We need the piston for a double-acting quarter-turn actuator. Two run in each cylinder, facing each other a half turn apart, and drive one pinion between them: 6,000 a year.

From the pinion's axis: the bore is 92 mm, honed, and its plain part ends 92.9 mm out. The pinion has 18 teeth of module 2, 20 degrees, pitch radius 18 mm, 40 mm face centred on the bore. A stop cam of 57 mm diameter turns with it, starting 26 mm above the bore's centre. The stroke is 28.3 mm, with 1.6 mm more at each end when the stops are trimmed. Beyond the bore's end the cap leaves 35 mm free.

Air at 5.5 bar, at most 8, acts on either side, so the drive to the pinion carries up to 5.3 kN both ways, 30 times a day for ten years. The teeth also push the piston away from the pinion. It must not touch the bore metal to metal.

Crown and rack are one A380 die casting. The teeth are cast rough and then cut, and the grooves are turned while a 61 mm boss on the crown is held in the chuck.

The crown is 91.4 mm across, 0.3 mm clear of the bore all round. It has a groove for a guide band and one for a 3.5 mm O-ring, which 2.9 mm of depth squeezes by 17%. A third groove, behind the teeth, takes a pad that carries the separating force, 5.3 × tan 20° = 1.9 kN, and also keeps the piston from tilting, as the tooth force runs 18 mm off the bore's axis. Pad and band are 64 mm apart. The pad's load is highest when air pushes the piston in from its outer end, where the pinion's axis is 74.5 mm from the band: (1.9 × 74.5 + 5.3 × 18) / 64 = 3.7 kN.

The load reverses, so the join of rack and crown is the critical place. The last 22 mm before the crown has no teeth and is blended into it with an 8 mm radius. Behind the teeth there is only 5.5 mm of metal, stiffened by three ribs 5.4 mm wide; the draft thins these to 4.8 and 3.9 mm at the rack's free end. Three more ribs carry on across the crown's back, which is cored to a 4.5 mm web. The rack is 39 mm wide and stays clear below the cam.

The part in FreeCAD (millimetres):

```python
"""Piston. The bore's axis is z; the pinion's axis crosses it at z = -41 when the two pistons are closest together."""

import FreeCAD as App
import Part
from FreeCAD import Vector
from math import cos, pi, radians, sin, sqrt, tan

DRAFT = 1.5
CYL_R = 46
MODULE = 2
TEETH = 18
BACKLASH = 0.15
TOOTH_TURN = 90 / TEETH  # a quarter pitch: two teeth of each rack share the load at either stop
PITCH_R = MODULE * TEETH / 2
PISTON_X = 41
CROWN_R = 45.7
CROWN_T = 18
CROWN_WEB = 4.5
CHUCK_L = 12
RACK_L, RACK_HALF, RACK_BACK, RACK_DRAFT, RIB_W, RIB_PITCH = 77, 19.5, 26, 0.55, 5.4, 13
RACK_GAPS = range(-6, 3)  # in pitches
SHANK_L, SHANK_FACE, SHANK_R, CROWN_RIB_W, CROWN_RIB_R = 22, 20.5, (2, 8), 4, 41.7  # the rack's plain shank, blended into the last tooth and the crown
BAND_GROOVE, SEAL_GROOVE, PAD_GROOVE = (2.5, 8, 44.4), (10.5, 15.2, 43.1), (-69, -49, 43)

ORIGIN, X_AXIS, Z_AXIS = Vector(0, 0, 0), Vector(1, 0, 0), Vector(0, 0, 1)


def lathe(profile, rounds=()):
    """Revolves (along, radius) points; rounds lists (point, radius) for the corners that are blended."""
    rounds = dict(rounds)
    points = [Vector(0, radius, along) for along, radius in profile]
    corners = []
    for i, point in enumerate(points):
        r = rounds.get(profile[i], 0)
        if r:
            before = (points[i - 1] - point).normalize()
            after = (points[(i + 1) % len(points)] - point).normalize()
            half = before.getAngle(after) / 2
            inward = (before + after).normalize()
            corners.append((
                point + before * (r / tan(half)),
                point + inward * (r / sin(half) - r),
                point + after * (r / tan(half)),
            ))
        else:
            corners.append((point,))
    edges = []
    for i, corner in enumerate(corners):
        edges.append(Part.LineSegment(corners[i - 1][-1], corner[0]).toShape())
        if len(corner) == 3:
            edges.append(Part.Arc(*corner).toShape())
    return Part.Face(Part.Wire(edges)).revolve(ORIGIN, Z_AXIS, 360)


def groove(start, end, floor, rim):
    return [(start, rim), (start, floor), (end, floor), (end, rim)]


def drafted_block(x, y, height, draft):
    """Stands on z = 0, or hangs below it if the height is negative, and narrows away from it."""
    d = abs(height) * tan(radians(draft))
    block = Part.makeWedge(
        -x / 2, 0, -y / 2, -y / 2 + d, -x / 2 + d,
        x / 2, abs(height), y / 2, y / 2 - d, x / 2 - d,
    )
    return block.rotated(ORIGIN, X_AXIS, 90 if height > 0 else -90)


def across(points):
    """Extrudes (y, z) points across the whole rack."""
    outline = [Vector(-2 * RACK_HALF, y, z) for y, z in points]
    return Part.Face(Part.makePolygon([*outline, outline[0]])).extrude(Vector(4 * RACK_HALF, 0, 0))


def rack_gap(k):
    """Where a gap between two teeth lies; gap 0 faces the pinion when the two pistons are closest together."""
    return k * pi * MODULE + PITCH_R * radians(TOOTH_TURN) - PISTON_X


def rib_hollow():
    """A hollow with rounded corners, centred on the z axis."""
    corner_r = 1.2
    end_r = corner_r + RACK_L * tan(radians(RACK_DRAFT))
    x, y = (RIB_PITCH - RIB_W) / 2 - corner_r, RACK_BACK - corner_r
    centres = [(x, y), (-x, y), (-x, -y), (x, -y)]

    rings = []
    for r, z in ((corner_r, 0), (end_r, -RACK_L)):
        rings.append([
            [
                Vector(cx + r * cos(radians(90 * i + a)), cy + r * sin(radians(90 * i + a)), z)
                for a in (0, 45, 90)
            ]
            for i, (cx, cy) in enumerate(centres)
        ])

    faces = []
    for ring in rings:
        edges = []
        for i, arc in enumerate(ring):
            edges.append(Part.LineSegment(ring[i - 1][2], arc[0]).toShape())
            edges.append(Part.Arc(*arc).toShape())
        faces.append(Part.Face(Part.Wire(edges)))
    top, end = rings
    for i, (cx, cy) in enumerate(centres):
        slant = Part.LineSegment(top[i][0], end[i][0]).toShape()
        faces.append(slant.revolve(Vector(cx, cy, 0), Z_AXIS, 90))
        side = [top[i - 1][2], top[i][0], end[i][0], end[i - 1][2], top[i - 1][2]]
        faces.append(Part.Face(Part.makePolygon(side)))
    return Part.makeSolid(Part.makeShell(faces))


def rack():
    """The rack hangs below z = 0, on the -y side, with ribs down its back."""
    body = drafted_block(2 * RACK_HALF, 4 * RACK_BACK, -RACK_L, RACK_DRAFT)

    # the hollows beside the ribs widen towards the rack's end
    hollow = rib_hollow()
    for i in (-1.5, -0.5, 0.5, 1.5):
        body = body.cut(hollow.translated(Vector(i * RIB_PITCH, -2 * RACK_BACK, 0)))

    # the tips of the teeth, and the round back
    body = body.cut(
        Part.makeBox(2 * CYL_R, 2 * CYL_R, 4 * RACK_L, Vector(-CYL_R, MODULE - PITCH_R, -2 * RACK_L))
    )
    back_r = CROWN_R - 0.4
    body = body.common(
        Part.makeCone(back_r - RACK_L * tan(radians(0.7)), back_r, RACK_L, Vector(0, 0, -RACK_L))
    )

    half, root, tip = pi * MODULE / 4 + BACKLASH / 2, -1.25 * MODULE, 1.25 * MODULE
    for k in RACK_GAPS:
        points = [
            (y - PITCH_R, rack_gap(k) + s * (half + y * tan(radians(20))))
            for y, s in ((root, -1), (tip, -1), (tip, 1), (root, 1))
        ]
        body = body.cut(across(points))
    shank = [(-SHANK_FACE, -SHANK_L), (tip - PITCH_R, -SHANK_L - 1), (tip - PITCH_R, 0), (-SHANK_FACE, 0)]
    return body.cut(across(shank))


def piston_casting():
    """The crown stands on z = 0 and the rack hangs below it, on the -y side."""
    piston = rack().fuse(Part.makeCylinder(CROWN_R, CROWN_T)).removeSplitter()
    for z, radius in zip((-SHANK_L, 0), SHANK_R):
        corner = Vector(0, -SHANK_FACE, z)
        edge = min(piston.Edges, key=lambda e: e.CenterOfMass.distanceToPoint(corner))
        piston = piston.makeFillet(radius, [edge])
    piston = piston.cut(
        lathe(
            [(CROWN_T, 40.4), (CROWN_WEB, 39.8), (CROWN_WEB, 31), (CROWN_T, 30.5)],
            rounds=[((CROWN_WEB, 39.8), 1.5), ((CROWN_WEB, 31), 1.5)],
        )
    )
    chuck_top = CROWN_T + CHUCK_L
    piston = piston.fuse(
        lathe([(CROWN_T, 0), (CROWN_T, 30.5), (chuck_top, 30.5 - CHUCK_L * tan(radians(DRAFT))), (chuck_top, 0)])
    )  # chucking boss
    piston = piston.cut(
        lathe(
            [(CROWN_T + CHUCK_L, 0), (CROWN_T + CHUCK_L, 27.5), (CROWN_WEB, 26.7), (CROWN_WEB, 0)],
            rounds=[((CROWN_WEB, 26.7), 1.5)],
        )
    )
    web = drafted_block(13, 3.5, CROWN_T - CROWN_WEB, 2).translated(Vector(35.5, 0, CROWN_WEB - 1))
    for angle in range(30, 390, 60):
        piston = piston.fuse(web.rotated(ORIGIN, Z_AXIS, angle))
    piston = piston.removeSplitter()
    for x in (-RIB_PITCH, 0, RIB_PITCH):  # the rack's ribs go on across the back of the crown, from rim to rim
        rib = drafted_block(CROWN_RIB_W, 2 * sqrt(CROWN_RIB_R**2 - x**2), CROWN_T - CROWN_WEB, 2)
        piston = piston.fuse(rib.translated(Vector(x, 0, CROWN_WEB - 1))).removeSplitter()
    return piston


piston = piston_casting()
for start, end, floor in (BAND_GROOVE, SEAL_GROOVE, PAD_GROOVE):
    piston = piston.cut(lathe(groove(start, end, floor, CYL_R)))

result = piston.removeSplitter()
Part.show(result)
```
